Design the inner half of the left wheel arm's gearbox for a robot vacuum. It also holds the motor and is the arm's pivot. Datum: motor axis at the case's inboard face; x toward the axle, y up, z outboard.

- Motor: 24.4 across, 30.8 long, on the −z side; front boss 6.4 across; two M3 screws at y ±8.5.
- Gear pins, 2 mm, at x 14 and 31.4; axle at x 50 in a bush 9 across and 5 long, with a 13 mm flange. Gears fill z 2.6 to 11.4, up to 15.4 in radius at the axle.
- A cover closes it at z 8.
- The arm swings 25° in two saddles: bore 28.65 at z −29 to −26.4, bore 29.2 at z −2.9 to −0.3.
- Tyre: radius 34.7 about the axle, z −18 to −1.
- A spring pulls toward +x with 8.6 N at x −3, y 28.5, z 9.
- Dusty, greased inside. 200,000 a year.

The tyre sets the pivot's size: its edge comes within 50 − 34.7 = 15.3 mm of the motor's axis. A barrel of 14.5 mm radius round the motor leaves 0.8 mm to it, with a wall of 2.1 mm at the root. The barrel tapers by 0.6° to suit both saddles with about 0.2 mm of play on diameter, and that taper is also its mould draft.

It is one ABS injection moulding, parted at the inboard face, so pin holes, motor seat and bush bore come from one tool and the gear centres need no adjusting. The tray has a 2 mm floor and 1.6 mm walls. At the axle its inside radius of 16.6 clears the gear by 1.2 mm. Pins press lightly into blind holes.

The spring acts on a peg, 4.8 mm across, on a 2.5 mm thick horn. Bending at its root is 8.6 N × 6.5 mm / 10.6 mm³ = 5 MPa, and the horn's twist gives a shear of about 5 MPa, both low enough for a load that never rests. Three ears take the cover's screws.

The model, in build123d:

```python
"""Left gear case."""

import math
from build123d import *

WALL = 2
THIN = 1.6
DRAFT = 1
RIB_DRAFT = 0.6
PILOT = 1.7
BOSS = 4.8
ARM_Y = 113  # inboard face of the gear case
ARM_STAGES = [(0.5, 12, 44), (0.6, 12, 46), (0.6, 12, 50)]  # module, pinion, wheel: 58.6 to 1
ARM_PINS = [sum(m * (a + b) / 2 for m, a, b in ARM_STAGES[:k]) for k in (1, 2)]
ARM = sum(m * (a + b) / 2 for m, a, b in ARM_STAGES)
BARREL_R, BARREL_LONG, ARM_END_R = 14.5, 30, 18.2
ARM_SPLIT = 8
ARM_EARS = [(12, 18), (12, -18), (ARM + 20.8, 0)]
HORN_ROOT, HORN_TIP, HORN_THICK, PEG_END = (-2, 10, 8), (-3, 28.5, 4), 2.5, 12.7
WHEEL_MOTOR_D = 24.4
WHEEL_MOTOR_SCREW = 8.5
GEAR_LOW = 2.6
PIN_LOW = 0.8
BUSH_Z = -6


def polar(r, angle, centre=(0, 0)):
    return centre[0] + r * math.cos(math.radians(angle)), centre[1] + r * math.sin(math.radians(angle))


def outline(*points):
    """A polygon; a third number rounds that corner."""
    if sum(a[0] * b[1] - a[1] * b[0] for a, b in zip(points, points[1:] + points[:1])) < 0:
        points = points[::-1]
    with BuildSketch() as shape:
        Polygon(*[p[:2] for p in points], align=None)
        for x, y, r in (p for p in points if len(p) > 2 and p[2]):
            fillet(shape.vertices().sort_by_distance((x, y, 0))[0], r)
    return shape.sketch


def slab(x0, x1, y0, y1, r=0):
    return outline((x0, y0, r), (x1, y0, r), (x1, y1, r), (x0, y1, r))


def discs(d, *centres):
    with BuildSketch() as shape:
        with Locations(*(centres or [(0, 0)])):
            Circle(d / 2)
    return shape.sketch


def hull(*circles):
    """A band drawn taut round circles (x, y, r), which are given anticlockwise."""
    pairs = list(zip(circles, circles[1:] + circles[:1]))
    normals = [math.degrees(math.atan2(b[1] - a[1], b[0] - a[0]) - math.acos((a[2] - b[2]) / math.dist(a[:2], b[:2]))) for a, b in pairs]
    with BuildSketch() as shape:
        with BuildLine():
            for (a, b), before, after in zip(pairs, normals[-1:] + normals, normals):
                CenterArc(a[:2], a[2], before, (after - before) % 360)
                Line(polar(a[2], after, a), polar(b[2], after, b))
        make_face()
    return shape.sketch


def drafted(sketch, start, end, angle=DRAFT, plane=Plane.XY):
    """The sketch drawn from one level of a plane to another, narrowing by the draft on its way."""
    way, solids = math.copysign(1, end - start), []
    for face in sketch.faces():
        solid = Solid.extrude(Pos(0, 0, start) * face, (0, 0, end - start))
        if angle:
            walls = [f for f in solid.faces() if abs(f.normal_at().Z) < 0.01]
            solid = solid.draft(walls, Plane((0, 0, start), z_dir=(0, 0, way)), angle)
        solids.append(plane.location * solid)
    return Part(solids)


def grow(sketch, start, end, angle=DRAFT, plane=Plane.XY, within=None):
    solid = drafted(sketch, start, end, angle, plane)
    add((solid & within if within else solid).solids())


def sink(sketch, start, end, angle=DRAFT, plane=Plane.XY):
    add(drafted(sketch, start, end, angle, plane), mode=Mode.SUBTRACT)


def pilots(d, places, mouth, floor, plane=Plane.XY):
    """Deep holes for thread-forming screws, drafted for their core pins."""
    sink(discs(d + 0.1, *places), mouth, floor, RIB_DRAFT, plane)


def lead_ins(d, places, mouth, way, size=0.3):
    """Chamfers at the mouths of bores; way is 1 if the bores go up from there."""
    for place in places:
        add(Pos(*place) * turned((0, mouth), (d / 2 + size, mouth), (d / 2 - 0.1, mouth + way * (size + 0.1)), (0, mouth + way * (size + 0.1))), mode=Mode.SUBTRACT)


def turned(*points, sweep=360, middle=180):
    """A profile of (radius, height) turned about z, evenly to both sides of the angle middle."""
    face = (Rot(0, 0, middle - sweep / 2) * (Plane.XZ * outline(*points))).face()
    return Solid.revolve(face, sweep, Axis.Z)


def barrel_r(y):
    """Radius of an arm's drafted barrel at a distance from the robot's middle."""
    return BARREL_R - (ARM_Y - y) * math.tan(math.radians(RIB_DRAFT))


def arm_outline(inset):
    return hull((0, 0, BARREL_R + 0.3 - inset), (ARM, 0, ARM_END_R - inset))


def arm_ears():
    return discs(BOSS + 0.6, *ARM_EARS) + [slab(x - 3, x, -1.2, 1.2) if y == 0 else slab(x - 1.2, x + 1.2, 0.8 * y, y) for x, y in ARM_EARS]


pins = [(x, 0) for x in ARM_PINS]
with BuildPart() as case:
    grow(arm_outline(0) + arm_ears(), 0, ARM_SPLIT, RIB_DRAFT)
    grow(hull(HORN_ROOT, HORN_TIP), 0, HORN_THICK, 0)
    sink(arm_outline(THIN), ARM_SPLIT, WALL, RIB_DRAFT)
    grow(discs(BOSS, HORN_TIP[:2]), HORN_THICK, PEG_END, RIB_DRAFT)
    pilots(PILOT, [HORN_TIP[:2]], PEG_END, HORN_THICK)
    pilots(PILOT, ARM_EARS, ARM_SPLIT, 1)
    grow(discs(2 * BARREL_R) - discs(WHEEL_MOTOR_D + 0.4), 0, -BARREL_LONG, RIB_DRAFT)  # the arm swings on this barrel
    grow(discs(13, (ARM, 0)), 0, BUSH_Z, RIB_DRAFT)
    grow(discs(5, *pins) + discs(8, (ARM, 0)), WALL, GEAR_LOW - 0.2, 0)
    sink(discs(9.02, (ARM, 0)), BUSH_Z, BUSH_Z + 5, RIB_DRAFT)
    sink(discs(5.6, (ARM, 0)) + discs(6.5) + discs(3.3, (0, -WHEEL_MOTOR_SCREW), (0, WHEEL_MOTOR_SCREW)), -1, GEAR_LOW, 0)
    sink(discs(1.97, *pins), PIN_LOW, GEAR_LOW, 0)  # a light press; the cover traps the pins and holds their other ends
    lead_ins(1.97, pins, GEAR_LOW - 0.2, -1, 0.2)
    lead_ins(9.02, [(ARM, 0)], BUSH_Z, 1)
    lead_ins(WHEEL_MOTOR_D + 0.4 + 2 * (BARREL_R - barrel_r(ARM_Y - BARREL_LONG)), [(0, 0)], -BARREL_LONG, 1)

result = case.part
```
